- Closes the memory card opening under a round outdoor camera body, and is removed on a ladder.
- Datum: body axis; the recess is centred 24.5 mm from the body's rear face.
- Recess in the body: 37.3 x 19.3 mm with 4 mm corners, measured 24 mm from the axis, opening 2° per side outwards. Its floor is a cylinder of 32 mm radius with a flat 30.3 mm from the axis. The body outside is 33.8 mm in radius.
- Two M2 threads 28 mm apart across the body, in spot faces 5.9 mm wide and 27.5 mm from the axis. Pan heads are 4 mm wide.
- Gasket: a rubber ring 16.8 x 13 mm outside, 13.4 x 9.6 mm inside, 1.5 mm thick, on the flat. It needs squeezing to 1.2 mm and must not drop off when the opening is bared.
- Water jets to IP66, -25 to 45 °C.
- Yearly need: 50,000.

The cover has to follow a curved body, stay stiff between two screws and set the gasket's squeeze whatever the fitter's torque. An A380 die casting does this in one piece, with cored screw holes and a powder coat outdoors.

Two round feet, 5.4 mm wide, stand on the spot faces. They take the screws' pull and leave 1.2 mm for the gasket, a squeeze of 20 %. The rest of the inside clears the recess floor by 0.1 mm, so nothing else bears first.

A pad of 13.8 x 10 mm stands in the gasket's groove. It stretches the ring by 0.4 mm, about 3 %, which keeps the ring on the cover when it comes off.

The skin follows the body's outside and is about 1.7 mm thick. Over the gasket groove it thins to 1.1 mm, the price of a flat groove under a round surface. The screw heads stand about 1.4 mm proud of the curve.

The part in CadQuery (millimetres):

```python
"""Hatch."""

from math import radians, tan
import cadquery as cq

BODY_R = 33.5
BODY_DRAFT = 0.65
VISOR_TIP = 79.5
HATCH_AT, HATCH_PITCH, HATCH_SEAT = 24.5, 28, 30.5
HATCH_W = 37
HATCH_L = 19
HATCH_FLOOR_R = 32
HATCH_LIFT = 0.1
PORT_FLOOR = 30.3
GASKET_W, GASKET_L, GASKET_WEB, GASKET_T, GASKET_GAP = 16.8, 13, 1.7, 1.5, 1.2
GASKET_ROUND, GASKET_STRETCH, GASKET_PAD_H = 3.4, 0.2, 0.9  # stretched over a pad on the hatch
HATCH_SPOT, HATCH_FOOT_R = 27.5, 2.7  # two flat feet take the screws' pull and set the gasket's squeeze


def slope(angle):
    return tan(radians(angle))


def at_screws(*points):
    """The solids of revolution about the two screws of an outline of (radius, depth)."""
    one = (
        cq.Workplane("XY", origin=(0, 0, HATCH_AT))
        .polyline([(r, -depth) for r, depth in points])
        .close()
        .revolve(360, (0, 0, 0), (0, 1, 0))
    )
    return one.translate((-HATCH_PITCH / 2, 0, 0)).union(one.translate((HATCH_PITCH / 2, 0, 0)))


def rounded_block(depth, w, h, r, height, taper=0):
    """A block that starts at a depth below the body's axis and goes down."""
    profile = cq.Sketch().rect(w, h).vertices().fillet(r)
    return cq.Workplane("XZ", origin=(0, -depth, HATCH_AT)).placeSketch(profile).extrude(height, taper=taper)


def body_r(z):
    return BODY_R + z * slope(BODY_DRAFT)


def body_outside():
    top = VISOR_TIP + 2
    return (
        cq.Workplane("XZ")
        .polyline([(0, 0), (BODY_R, 0), (body_r(top), top), (0, top)])
        .close()
        .revolve(360, (0, 0, 0), (0, 1, 0))
    )


def sleeve(r):
    return cq.Workplane("XY", origin=(0, 0, -10)).circle(r).extrude(2 * VISOR_TIP)


def gasket_block(inset, depth, height, taper=0):
    return rounded_block(depth, GASKET_W - 2 * inset, GASKET_L - 2 * inset, GASKET_ROUND - inset, height, taper)


def gasket_groove():
    """The gasket's flat seat in the hatch, round the pad that it is stretched on"""
    pad = gasket_block(GASKET_WEB - GASKET_STRETCH, PORT_FLOOR + GASKET_GAP - GASKET_PAD_H, GASKET_T, -1)
    return gasket_block(-0.5, PORT_FLOOR - 1, GASKET_GAP + 1, 2).cut(pad)


def make_hatch():
    """Flush with the body; z runs along the body's axis from its rear face, and -y is down"""
    inside = HATCH_FLOOR_R + HATCH_LIFT
    feet = at_screws(
        (0, HATCH_SPOT), (HATCH_FOOT_R, HATCH_SPOT), (HATCH_FOOT_R + 0.15, HATCH_SEAT), (0, HATCH_SEAT)
    ).intersect(sleeve(inside + 0.3))
    bosses = at_screws((0, HATCH_SPOT - 2), (2.8, HATCH_SPOT - 2), (2.4, HATCH_SEAT), (0, HATCH_SEAT))
    screws = at_screws(
        (0, HATCH_SPOT),
        (1.2, HATCH_SPOT),
        (1.3, HATCH_SEAT),
        (2.2, HATCH_SEAT),
        (2.4, HATCH_SPOT + 6),
        (0, HATCH_SPOT + 6),
    )
    return (
        rounded_block(24, HATCH_W, HATCH_L, 4, 14, 2)
        .intersect(body_outside())
        .union(bosses)
        .cut(sleeve(inside))
        .union(feet)
        .union(gasket_block(-0.3, PORT_FLOOR + GASKET_GAP - GASKET_PAD_H, GASKET_T + 0.2))
        .cut(gasket_groove())
        .cut(screws)
    )


result = make_hatch()
```
